- Houses one axis of a hand control: a water cylinder with a knob above it. Three stand side by side, clamped between end covers.
- Datum: lower end and cylinder axis. The cylinder is 15.9 mm across and reaches from 0.5 to 51 mm. Knob and cylinder go in together from below.
- Knob: 13.5 mm across, rising out of the top, with a 15.5 mm flange at its foot. The flange must be stopped at 73 mm. Wound hard, it pushes up with an estimated 200 N.
- On one side, a nipple at 34 mm height needs a 12 mm opening for a socket spanner. At 22 mm an M3 x 8 set screw enters a dimple whose floor is 6.5 mm from the axis.
- Four 5 mm rods cross the stack, 13 mm either side of the axis at 8 and 64 mm. They are 62.5 mm long and must end 0.5 mm short of the three blocks.
- Opposite, the two outer blocks take 8 mm feet at 11 and 59 mm.
- 600 a year.

Each block is mainly a bore that holds the cylinder and keeps the knob in. I mill it from 6061 aluminium, since it carries only hand forces, and nickel plate it.

The 16 mm bore comes from below and ends at 73 mm. A 14 mm hole goes on through the last 3 mm, so the knob passes and its flange doesn't. The flange bears on 35 mm², and 200 N makes 6 N/mm². No separate retaining ring is needed.

The thickness is 21 mm: three blocks make 63 mm, 0.5 mm more than the rods, so the end screws clamp the blocks and not the rods. That leaves 2.5 mm of wall beside the bore.

At 36 mm deep, the 5.1 mm rod holes have 2.45 mm of metal on both the bore side and the outside. The set screw gets 6.5 mm of thread.

The block is 76 mm high. Its top corners have a 9 mm radius, which leaves the side flat up to 67 mm, past the upper foot's edge at 63 mm.

The model, in FreeCAD:

```python
"""Remote block, lying on its side: height runs along y from the lower end, and the cylinder's axis is at x = 0, z = 10.5."""

import FreeCAD as App
import Part
from FreeCAD import Vector

DOWN = Vector(0, 0, -1)
RIGHT = Vector(1, 0, 0)
FRONT = Vector(0, -1, 0)
REAR = Vector(0, 1, 0)
BLOCK_W = 21
BLOCK_D = 36
BLOCK_H = 76
BLOCK_R = 9
KNOB_D = 13.5
TIES = [(y, z, 0) for y in (-13, 13) for z in (8, 64)]
TIE_D = 5
MASTER_D = 16
MASTER_PORT, MASTER_LOCK, CEILING = 34, 22, 73  # heights of the nipple, the set screw and the flange's stop
SPANNER_D = 12  # room for a socket on the nipple


def holes(shape, face, points, d, depth):
    for p in points:
        shape = shape.cut(Part.makeCylinder(d / 2, depth, Vector(*p), face * -1))
    return shape


def remote_outline(thickness):
    block = Part.makeBox(BLOCK_D, BLOCK_H, thickness, Vector(-BLOCK_D / 2, 0, 0))
    for y, radius in ((0, 2), (BLOCK_H, BLOCK_R)):
        corners = [
            e for e in block.Edges
            if abs(e.CenterOfMass.y - y) < 0.01 and abs(e.BoundBox.ZLength - thickness) < 0.01
        ]
        block = block.makeFillet(radius, corners)
    return block


mid = BLOCK_W / 2
housing = remote_outline(BLOCK_W)
housing = holes(housing, REAR, [(0, BLOCK_H, mid)], KNOB_D + 0.5, BLOCK_H)
housing = holes(housing, FRONT, [(0, 0, mid)], MASTER_D, CEILING)
housing = holes(housing, RIGHT, [(BLOCK_D / 2, MASTER_PORT, mid)], SPANNER_D, BLOCK_D / 2)
housing = holes(housing, RIGHT, [(BLOCK_D / 2, MASTER_LOCK, mid)], 3, BLOCK_D / 2)
housing = holes(housing, DOWN, TIES, TIE_D + 0.1, BLOCK_W)

result = housing.removeSplitter()
Part.show(result)
```
